- One sits on each end of a motor's stator stack and keeps the coils' end turns off the steel, the frame and the rotor.
- The stack has a 102 mm bore and twelve teeth 15 mm wide. The slots between them run from 53.5 to 74 mm radius and have a 4 mm mouth.
- The frame around it is 163 mm across at its narrowest; the rotor is 100.8 mm across.
- Each tooth carries 58 turns of 1.25 mm enamelled wire, laid by a needle through the slot mouths. The winding is 4.9 mm thick at 55 mm radius and 9.3 mm at 71.3 mm.
- 200 V drive. The winding runs at about 120 °C and is soaked in resin and baked.
- 6,000 a year.

The part needs twelve identical tooth saddles, a wall and small posts, all insulating and heat-proof. Injection moulding in flame-retardant, glass-filled PBT makes them in one shot.

The base is 4 mm thick and repeats the stack's slots, so the needle passes freely. Wire bent over a square edge would damage its enamel, so each saddle has 1.5 mm radii. The mould parts just under them.

Coils must not slump outward onto the frame. A wall at 76.5 mm radius stands 14 mm above the steel, while the winding reaches 4 + 9.3 = 13.3 mm. On the bore side a post on each tooth, 12 mm wide, stands 10 mm high against 8.9 mm of winding.

The outside is 160 mm, which leaves 1.5 mm to the frame. The 103 mm bore stays behind the steel teeth. Wall and posts are tapered to leave the mould.

CAD program (build123d, mm):

```python
"""End insulator."""

import math
from build123d import *

DRAFT = 1
STATOR_BORE, SLOTS, TOOTH_W = 102, 12, 15
SLOT_R0 = 53.5
SLOT_R1 = 74
SLOT_MOUTH = 4
SLOT_CORNER = 1
TIP_CORNER = 0.8
HALF_SLOT = 180 / SLOTS
INSULATOR_D, INSULATOR_T, INSULATOR_H, INSULATOR_WALL_R, POST_X, POST_W, POST_H = 160, 4, 14, 76.5, 53.4, 12, 10
SADDLE_R = 1.5  # the wire turns over this edge of the end insulator
COIL_X0 = 55
COIL_X2 = 73


def lean(height, angle=DRAFT):
    return height * math.tan(math.radians(angle))


def slot_half(u):
    """Half the width of a stator slot, at u from the axis."""
    return lean(u, HALF_SLOT) - TOOTH_W / 2 / math.cos(math.radians(HALF_SLOT))


SLOT = [(STATOR_BORE / 2 - 2, -SLOT_MOUTH / 2), (SLOT_R0, -SLOT_MOUTH / 2, -0.5), (SLOT_R0, -slot_half(SLOT_R0), -TIP_CORNER), (SLOT_R1, -slot_half(SLOT_R1), -SLOT_CORNER)]
SLOT += [(u, -v, *edge) for u, v, *edge in reversed(SLOT)]


def shape(points, plane=Plane.XY):
    """A closed outline through corners; a third number is a chamfer, or with a minus sign a radius."""
    with BuildSketch(plane) as s:
        Polygon(*[p[:2] for p in points], align=None)
        for x, y, edge in [p for p in points if len(p) > 2]:
            corner = s.vertices().sort_by_distance((x, y, 0))[0]
            chamfer(corner, edge) if edge > 0 else fillet(corner, -edge)
    return s.sketch


def section(points):
    return shape(points, Plane.XZ)


def stator_slots():
    with BuildSketch() as slot:
        add(shape(SLOT))
    with BuildSketch() as s:
        with PolarLocations(0, SLOTS):
            add(slot.sketch)
    return s.sketch


with BuildPart() as p:
    with BuildSketch():
        Circle(INSULATOR_D / 2)
        Circle(STATOR_BORE / 2 + 0.5, mode=Mode.SUBTRACT)
        add(stator_slots(), mode=Mode.SUBTRACT)
    extrude(amount=INSULATOR_T)
    # Each tooth's edges are rounded under the coil
    with BuildSketch(Plane.YZ.offset(COIL_X0 - 0.3), mode=Mode.PRIVATE) as edges:
        Rectangle(TOOTH_W + 2, 2 * INSULATOR_T)
        RectangleRounded(TOOTH_W, 2 * INSULATOR_T, SADDLE_R, mode=Mode.SUBTRACT)
    with BuildPart(mode=Mode.PRIVATE) as saddle:
        extrude(edges.sketch, amount=COIL_X2 - COIL_X0 + 0.4)
    with PolarLocations(0, SLOTS, HALF_SLOT):
        add(saddle.part, mode=Mode.SUBTRACT)
    # The wall and the posts keep the end turns off the frame and out of the bore
    revolve(section([(INSULATOR_WALL_R - 0.9, INSULATOR_T), (INSULATOR_WALL_R + 0.9, INSULATOR_T), (INSULATOR_WALL_R + 0.7, INSULATOR_H), (INSULATOR_WALL_R - 0.7, INSULATOR_H)]), Axis.Z)
    with BuildSketch(Plane.XY.offset(INSULATOR_T)):
        with PolarLocations(POST_X, SLOTS, HALF_SLOT):
            RectangleRounded(1.8, POST_W, 0.5)
    extrude(amount=POST_H - INSULATOR_T, taper=DRAFT)

result = p.part
```
